Design the upper cover of a small servo actuator, over its motor and control board. 5,000 a year; splashes from above.

From the unit's rear (x), underside (z) and middle (y):

- Lower case: joint at z 14.4. Two keys, 1.8 mm wide, stand up its sides at x 22.3 to 24.1, to z 21.7, with flanges inside that reach 0.5 mm further at each side and at the top.
- Gear housing: behind x 14.4, and behind x 12.4 above z 25. Inside the cover, within y ±6.25, its motor plate reaches on to x 15.6, and a ledge behind x 14.4 rises to z 25.7 (within y ±4.2, to the board). Two 1.6 mm tapping screws come from it at y ±5.8, z 27.3, to x 17.7.
- Front cap: from x 52.8.
- Motor: 12 mm, axis z 20.3.
- Board: z 26.7 to 27.5, 12.4 wide, but only 8.4 behind x 19.1, with 1.2 mm holes at x 14.8, y ±2.2. The tallest chip is between x 36 and 41.
- Two bus sockets: together 10 × 8.5 mm, centred on x 22.75, up to z 33.3, opening upward.
- A light guide's stem, 0.7 × 3 mm, passes just ahead of x 28.75.

Width limit is 15 mm.

The board goes in from below and the cover is then lowered over the motor, so it is a shell open at the bottom and both ends, moulded in PA6-GF30 with walls of about 1 mm and 0.6° of draft.

A boss surrounds the two sockets up to z 33.3. Its window leaves 0.18 mm a side at the foot and widens upward. A skirt runs down to the board, where sealant can close the gap, and a 0.3 mm lead-in finds both sockets at once.

Two 1.1 mm pegs locate the board, and ribs at x 23.2, 32 and 45 hold it down when a plug is pulled. A low pad gives the tallest chip 0.6 mm more room without raising the whole roof.

The case's keys stand in two upright slots, with a rebate inside for their flanges, so there is no straight path for water. The rear screws bite in 1.25 mm pilots, and a tongue at the front reaches 1.2 mm under the cap.

The model, in CadQuery:

```python
"""Motor cover."""

import math
import cadquery as cq

HEIGHT = 29.9
WIDTH = 15
HALF = WIDTH / 2
SIDES = (-1, 1)
DRAFT = 0.6
WALL = 1
EDGE = 0.5                      # chamfer on the outer edges
GAP = 0.1                       # play in the stepped seams
PILOT_PLAY = 0.05               # on each side of a spigot or peg
SEAM_Z = 14.4                   # main case to motor cover
REAR_TOP = 29.1                 # top face behind the socket boss
BROW_X, BROW_Z = 12.4, 25.1     # the motor cover laps over the gear housing
COVER_X = 14.4
CAP_X = 52.8
LAP = 0.8
SCREW_PILOT = 1.25
SCREW_Y = 5.8
TOP_SCREW = (27.3, 5.7, 12)
KEY_X = (22.2, 24.2)
KEY_TOP = 21.8
KEY_LAP, KEY_LAP_Y = 0.4, 6.75                  # flanges behind the edges of the slot
STEP_X = 27.7
BOSS_X = (16.75, 28.75)
BOSS_Y, BOSS_TOP, BOSS_R = 5.6, 33.3, 0.6
PAD_X, PAD_TOP = (35, 42.4), 30.5
CAP_WALL, CAP_LAP = 0.8, 1.2
LIGHT_T = 0.7
LIGHT_STEM_W = 3
BOARD_Z = 26.7
BOARD_T = 0.8
NECK_X, NECK_Y, LEDGE_Y = 19.1, 4.2, 5.2
BOARD_PEG_X, BOARD_PEG_Y, BOARD_HOLE_D = 14.8, 2.2, 1.2     # two pegs of the motor cover locate the board
RIB_XS, RIB_W = (23.2, 32, 45), 1
BUS_Y = 2.75
BUS_L = 10
BUS_SIDES = (-2.15, 1.5)
BUS_PLAY, BUS_LEAD_IN = 0.18, 0.3               # round the sockets at the foot of their window, which widens upward
LAP_Z = (HEIGHT - WALL - GAP - CAP_WALL, HEIGHT - WALL - GAP)
BOARD_PEGS = [(BOARD_PEG_X, s * BOARD_PEG_Y) for s in SIDES]
BOARD_TOP = BOARD_Z + BOARD_T
BUS_X = sum(BOSS_X) / 2
BUS_WINDOW = (BUS_L + 2 * BUS_PLAY, 2 * (BUS_Y + BUS_SIDES[1] + BUS_PLAY))


def across(x):
    """Workplane square to x, with coordinates (y, z)."""
    return cq.Workplane("YZ", origin=(x, 0, 0))


def level(z, x=0):
    """Level workplane centred at x, with coordinates (x, y)."""
    return cq.Workplane("XY", origin=(x, 0, z))


def block(x, y, z):
    """Box between three pairs of limits."""
    return cq.Workplane("XY", origin=(sum(x) / 2, sum(y) / 2, sum(z) / 2)).box(
        abs(x[1] - x[0]), abs(y[1] - y[0]), abs(z[1] - z[0])
    )


def both(y):
    return -y, y


def pilot_end(screw):
    return screw[1] + screw[2] + 0.6


def lean(height, angle=DRAFT):
    return height * math.tan(math.radians(angle))


def upper_section(top):
    """Outline shared by the motor cover and the front cap, as points (y, z)."""
    y = HALF - lean(top - SEAM_Z)
    half = [(HALF, SEAM_Z), (y + lean(EDGE), top - EDGE), (y - EDGE, top)]
    return half + [(-u, v) for u, v in reversed(half)]


def drafted(u, top):
    """Outline between two limits at the seam that narrows up to top."""
    inset = lean(top - SEAM_Z)
    return [(u[0], SEAM_Z), (u[1], SEAM_Z), (u[1] - inset, top), (u[0] + inset, top)]


def key_rebate():
    """Room inside the motor cover in which the main case's keys lap its slots."""
    return (
        level(SEAM_Z, sum(KEY_X) / 2)
        .rect(KEY_X[1] - KEY_X[0] + 2 * (KEY_LAP + GAP), 2 * (KEY_LAP_Y + GAP))
        .extrude(KEY_TOP + KEY_LAP + GAP - SEAM_Z, taper=DRAFT)
    )


cover = across(BROW_X).polyline(upper_section(REAR_TOP)).close().extrude(STEP_X - BROW_X)
cover = cover.union(across(STEP_X).polyline(upper_section(HEIGHT)).close().extrude(CAP_X - STEP_X))

rise = PAD_TOP - HEIGHT
pad = (
    across(PAD_X[0] - EDGE)
    .polyline(upper_section(PAD_TOP))
    .close()
    .extrude(PAD_X[1] - PAD_X[0] + 2 * EDGE)
    .intersect(
        cq.Workplane("XZ")
        .polyline([
            (PAD_X[0] - EDGE, HEIGHT - EDGE),
            (PAD_X[1] + EDGE, HEIGHT - EDGE),
            (PAD_X[1] - rise, PAD_TOP),
            (PAD_X[0] + rise, PAD_TOP),
        ])
        .close()
        .extrude(WIDTH, both=True)
    )
)
cover = cover.union(pad).cut(block((BROW_X, COVER_X), both(HALF), (SEAM_Z, BROW_Z)))

# Room for the motor and the board; the pad clears the tallest chip
for x, top in (
    ((BROW_X, BOSS_X[1]), REAR_TOP),
    ((BOSS_X[1], CAP_X), HEIGHT),
    ((PAD_X[0] + WALL, PAD_X[1] - WALL), PAD_TOP),
):
    cover = cover.cut(
        across(x[0]).polyline(drafted(both(HALF - WALL), top - WALL)).close().extrude(x[1] - x[0])
    )

# Socket boss; a skirt carries its window down to the board, on which it is sealed
boss = cq.Sketch().rect(BOSS_X[1] - BOSS_X[0], 2 * BOSS_Y).vertices().fillet(BOSS_R)
cover = (
    cover
    .union(level(REAR_TOP, BUS_X).placeSketch(boss).extrude(BOSS_TOP - REAR_TOP, taper=DRAFT))
    .union(block((BOSS_X[0] - EDGE, BOSS_X[1]), both(BOSS_Y), (BOARD_TOP, REAR_TOP - WALL)))
    .cut(level(REAR_TOP - WALL, BUS_X).rect(*BUS_WINDOW).extrude(BOSS_TOP - REAR_TOP + WALL, taper=-DRAFT))
    .cut(level(BOARD_TOP, BUS_X).rect(*BUS_WINDOW).extrude(REAR_TOP - WALL - BOARD_TOP))
    .cut(
        level(BOARD_TOP, BUS_X)
        .rect(*[size + 2 * BUS_LEAD_IN for size in BUS_WINDOW])
        .extrude(BUS_LEAD_IN, taper=45)
    )
)

# Pegs that locate the board
peg = BOARD_HOLE_D / 2 - PILOT_PLAY
for x, y in BOARD_PEGS:
    cover = cover.union(
        cq.Workplane("XZ", origin=(x, y, 0))
        .polyline([
            (0, REAR_TOP - WALL),
            (WALL, REAR_TOP - WALL),
            (WALL, BOARD_TOP),
            (peg, BOARD_TOP),
            (peg, BOARD_Z + 0.3),
            (peg - 0.3, BOARD_Z),
            (0, BOARD_Z),
        ])
        .close()
        .revolve(360, (0, 0, 0), (0, 1, 0))
    )
cover = cover.cut(
    block((BOSS_X[1], BOSS_X[1] + LIGHT_T + GAP), both((LIGHT_STEM_W + GAP) / 2), (HEIGHT - WALL, HEIGHT))
)

for s in SIDES:
    # Boss of a top screw, and ribs that hold the board down
    inner, foot = s * BUS_WINDOW[1] / 2, BROW_Z + LAP - GAP
    cover = cover.union(
        across(BROW_X)
        .polyline([
            (inner, REAR_TOP - WALL),
            (inner, foot + BUS_LEAD_IN),
            (inner + s * BUS_LEAD_IN, foot),
            (s * (HALF - WALL), foot),
            (s * (HALF - WALL), REAR_TOP - WALL),
        ])
        .close()
        .extrude(NECK_X - 0.2 - BROW_X)
    )
    for x in RIB_XS:
        cover = cover.union(
            block(
                (x - RIB_W / 2, x + RIB_W / 2),
                (s * LEDGE_Y, s * (HALF - WALL)),
                (BOARD_TOP, (REAR_TOP if x < STEP_X else HEIGHT) - WALL),
            )
        )
cover = (
    cover
    .copyWorkplane(cq.Workplane("ZY", origin=(BROW_X, 0, 0)))
    .pushPoints([(TOP_SCREW[0], s * SCREW_Y) for s in SIDES])
    .cskHole(SCREW_PILOT, SCREW_PILOT + 2 * 0.2, 90, depth=pilot_end(TOP_SCREW) - BROW_X)
)

# Tongue under the front cap
cover = (
    cover
    .union(block((CAP_X - WALL, CAP_X), both(NECK_Y), (LAP_Z[0], HEIGHT - WALL)))
    .union(block((CAP_X, CAP_X + CAP_LAP), both(NECK_Y), LAP_Z))
)

# Slots, with a rebate inside in which the main case's keys lap them
cover = (
    cover
    .cut(key_rebate())
    .cut(cq.Workplane("XZ").polyline(drafted(KEY_X, KEY_TOP)).close().extrude(WIDTH, both=True))
)

result = cover
```
